The lower front of a hospital robot needs a cover that hides its chassis and takes knocks from feet. Heights are from the floor, forward distances from mid-axle, in mm.

- Two M4 pillars, tops at 170 high, 413 forward, 130 left and 150 right of the centreline. Their screws also clamp a light strip that lies on the cover.
- Charging contacts, 14 across, on the centreline at 82 and 122 high; tips 452 forward, and they must stand proud.
- A 16 mm push button, near the right end.
- Caster wheels, 125 high, swing round points 202 left and right, 305 forward, and reach 101 from them.
- A scanner of 47 radius stands 235 left, 395 forward.
- A side cover begins 250 to the right.
- Two steel stays, 60 either side, back the cover against kicks.
- Lowest edge at least 40 high. Wiped with disinfectant.
- 300 a year.

At 300 a year a one-sided forming tool is affordable and an injection mould isn't. The skirt is drawn 40 mm deep in ASA, which gives a closed, wipeable face with 3 mm walls and 6 mm outer edges.

The tool needs 3° of draft. The part is mounted tipped by that angle, so its ledge lies level for the light strip and the face leans out toward its foot. The contacts still stand 2 and 4 mm proud.

A band along the top runs from 180 mm left, 8 mm short of the scanner, to 246 mm right, 4 mm short of the side cover. It ends 139 mm above the floor, over the casters. Only the middle panel goes down to 50 mm, with a 50 mm radius at each arch.

After forming, 5.5 mm holes are cut for the pillars' screws, 18 mm ones that leave 2 mm round each contact, and one of 16.5 mm for the button in the band.

The part in build123d (millimetres):

```python
"""Front skirt, before it is tipped.

The origin is on the centreline at the ledge's rim, 173 above the floor and 405 forward of mid-axle; x runs to the robot's left.
"""

import functools
import math
from build123d import *

ledge_z, arch_z, skirt_z = 173, 139, 50
skirt_depth, skirt_wall, skirt_draft, skirt_edge, skirt_corner = 40, 3, 3, 6, 32
arch_r, toe_r = 50, 16
side_skirt = (-340, 445, 200, 218)  # scanner end, closed end, half the panel at its foot and at the arches
end_skirt = (-246, 180, 115, 140)  # closed end, scanner end, and the same
end_screws = (-150, 130)
ledge_screw_in = 8
power_button_u, power_button_hole = -212, 16.5
contact_zs, contact_hole = (122, 82), 18
CLEAR = {3: 3.4, 4: 4.5, 5: 5.5, 6: 6.6, 8: 9}
CUT = Mode.SUBTRACT


def slope(degrees):
    return math.tan(math.radians(degrees))


def outline(points, plane=Plane.XY):
    """A closed sketch through (u, v) or (u, v, corner radius)."""
    with BuildSketch(plane) as sketch:
        with BuildLine():
            Polyline([p[:2] for p in points], close=True)
        make_face()
        for u, v, radius in (p for p in points if len(p) == 3):
            fillet(sketch.vertices().sort_by_distance((u, v, 0))[0], radius)
    return sketch.sketch


def rod(d, z0, z1, at=((0, 0),), plane=Plane.XY, mode=Mode.ADD):
    """Cylinders square to a plane, from z0 to z1."""
    with Locations([plane.location * Pos(u, v, (z0 + z1) / 2) for u, v in at]):
        Cylinder(d / 2, abs(z1 - z0), mode=mode)


def holes(d, z0, z1, at=((0, 0),), plane=Plane.XY):
    rod(d, z0, z1, at, plane, CUT)


@functools.cache
def skirt_body(sizes, inset, low):
    """A skirt as it lies on its tool: x along its length, y upward to the ledge at 0, z outward from its trimmed rim."""
    start, end, foot, arch = sizes
    band, depth = arch_z - ledge_z, skirt_z - ledge_z
    panel = [(arch, band, arch_r), (foot, depth, toe_r), (-foot, depth, toe_r), (-arch, band, arch_r)]
    with BuildPart() as body:
        with BuildSketch(Plane.XY.offset(low)):
            add(outline([(start, band), (start, 0), (end, 0), (end, band), *panel][::-1]))
            if inset or low:
                offset(amount=-inset - low * slope(skirt_draft), kind=Kind.INTERSECTION)
        extrude(amount=skirt_depth - inset - low, taper=skirt_draft)
        if sizes == side_skirt:
            fillet(body.edges().group_by(Axis.Z)[-1].sort_by(Axis.X)[-1], skirt_corner - inset)
        face_edge = lambda e: e.bounding_box().min.Z > skirt_depth - inset - 0.01 and not (sizes == side_skirt and e.center().X > end - skirt_depth)
        end_edge = lambda e: e.bounding_box().size.Z > 1 and not start + 10 < e.center().X < end - skirt_depth
        fillet([e for e in body.edges() if face_edge(e) or end_edge(e)], skirt_edge - inset)
    return body.part


LEDGE = Plane((0, 0, 0), x_dir=(1, 0, 0), z_dir=(0, 1, slope(skirt_draft)))
power_button_at = (power_button_u, (arch_z - ledge_z) / 2)
on_skirt = lambda z: (0, z - ledge_z - skirt_depth * slope(skirt_draft))
front_openings = [(power_button_hole, power_button_at), *((contact_hole, on_skirt(z)) for z in contact_zs)]
sizes = end_skirt
screws = end_screws
openings = front_openings

with BuildPart() as shell:
    add(skirt_body(sizes, 0, 0))
    add(skirt_body(sizes, skirt_wall, -5), mode=CUT)
    holes(CLEAR[5], -skirt_wall - 1, 1, [(u, -ledge_screw_in) for u in screws], LEDGE)
    for d, at in openings:
        holes(d, skirt_depth - skirt_wall - 1, skirt_depth, [at])

result = shell.part
```
